- A drone's battery drops in from above, often in a hurry. This part leads it in, carries it and lines it up with its socket.
- Datum: middle of the bay, at the tops of two side rails. The rails start 80 mm either side of the middle (y) and have M4 threads at (±48, ±91).
- Limits: end castings at x = ±95, and their tongues on the rails beyond x = ±63. Free depth below is 100 mm.
- Battery: 180 × 140 mm, corner radius 15 mm, 8 kg. Shoulders 9 mm wide on its long sides, over the middle 80 mm, must rest 3 mm above the rails.
- It has a groove 6 mm wide and 8 mm deep in each long side, at x = 64. Put in the wrong way round, it must not latch.
- The plug allows 1.3 mm of play each way.
- Landing doubles the weight. 3,000 a year.

The guide is a rectangular funnel under a flange, moulded in PA6-GF30 and parted at the flange so that it draws both ways.

The funnel is 60 mm deep, which keeps the pack from tilting into the plug. Its draft does useful work: play is 0.8 mm a side at the mouth, for easy entry, and about 0.2 mm at the bottom. Both are less than the plug's 1.3 mm, so the guide alone places the pack.

The flange is 3 mm thick, which sets the shoulders' height. In a landing each shoulder presses with about 78 N, some 5 mm inside the rail's edge; over 80 mm of flange that is under 4 MPa. Ears between the castings' tongues reach out to the four screws.

Two ribs 3.4 mm wide stand in at x = 64 and run in the pack's grooves. A pack turned round has no grooves there, so it stands on the ribs, too high to latch.

The model, in build123d:

```python
"""Battery guide. A funnel that lies on the rails; the battery's shoulders rest on its flange"""

from build123d import *

CORNERS = {"front left": (1, 1), "rear left": (-1, 1), "rear right": (-1, -1), "front right": (1, -1)}
YOKE_WALL = 3
TONGUE_X = 63
BATTERY = (180, 140, 300)
GUIDE_SCREW, GUIDE_DEPTH, GUIDE_PLAY = (48, 91), 60, 0.8
GUIDE_KEY_X, GUIDE_KEY_H = 64, 7  # a pack that is turned round stands on these two ribs, clear of the latch
UP = (0, 0, 1)
CUT = Mode.SUBTRACT


def four(x, y):
    return [(sx * x, sy * y) for sx, sy in CORNERS.values()]


def both_y(half):
    """An outline, or a set of places, from its +y half."""
    return [*half, *((x, -y, *rest) for x, y, *rest in reversed(half))]


def both_x(half):
    return [*half, *((-x, *rest) for x, *rest in reversed(half))]


def outline(points, r=0, inset=0):
    clockwise = sum(a[0] * b[1] - a[1] * b[0] for a, b in zip(points, [*points[1:], points[0]])) < 0
    with BuildSketch() as sketch:
        Polygon(*(points[::-1] if clockwise else points), align=None)
        if inset:
            offset(amount=-inset, kind=Kind.INTERSECTION)
        if r:
            fillet(sketch.vertices(), r)
    return sketch.sketch


def oblong(w, h, r=0, at=(0, 0)):
    return outline([(at[0] + x, at[1] + y) for x, y in four(w / 2, h / 2)], r)


def discs(d, *places):
    with BuildSketch() as sketch:
        with Locations(*(places or [(0, 0)])):
            Circle(d / 2)
    return sketch.sketch


def prism(sketch, height, angle):
    with BuildPart() as feature:
        extrude(sketch, height, dir=UP)
    return Part([solid.draft([face for face in solid.faces() if abs(face.normal_at().Z) < 0.5], Plane.XY, angle) if angle else solid for solid in feature.solids()])


def pad(sketch, start, end, draft=0, on=Plane.XY, mode=Mode.ADD):
    """Extrudes a sketch from start to end along a plane's normal; it narrows toward the end by the draft."""
    feature = prism(sketch, abs(end - start), draft)
    add(on.offset(start).location * (feature if end > start else feature.mirror(Plane.XY)), mode=mode)


x, y = BATTERY[0] / 2 + 4.5, BATTERY[1] / 2 + 7
with BuildPart() as guide:
    pad(outline(both_y(both_x([(x, y), (TONGUE_X - 1, y), (TONGUE_X - 1, GUIDE_SCREW[1] + 8)])), 4), 0, YOKE_WALL, 2)
    pad(oblong(BATTERY[0] + 7, BATTERY[1] + 7, 17), 0, -GUIDE_DEPTH, 0.8)
    pad(oblong(BATTERY[0] + 2 * GUIDE_PLAY, BATTERY[1] + 2 * GUIDE_PLAY, 14.5), YOKE_WALL, -GUIDE_DEPTH, 0.55, mode=CUT)
    for at in both_y([(GUIDE_KEY_X, (BATTERY[1] - GUIDE_KEY_H) / 2 + 1)]):
        pad(oblong(3.4, GUIDE_KEY_H + 2, 1, at), -GUIDE_DEPTH, YOKE_WALL, 0.55)
    pad(discs(4.5, *four(*GUIDE_SCREW)), 0, YOKE_WALL, mode=CUT)

result = guide.part
```
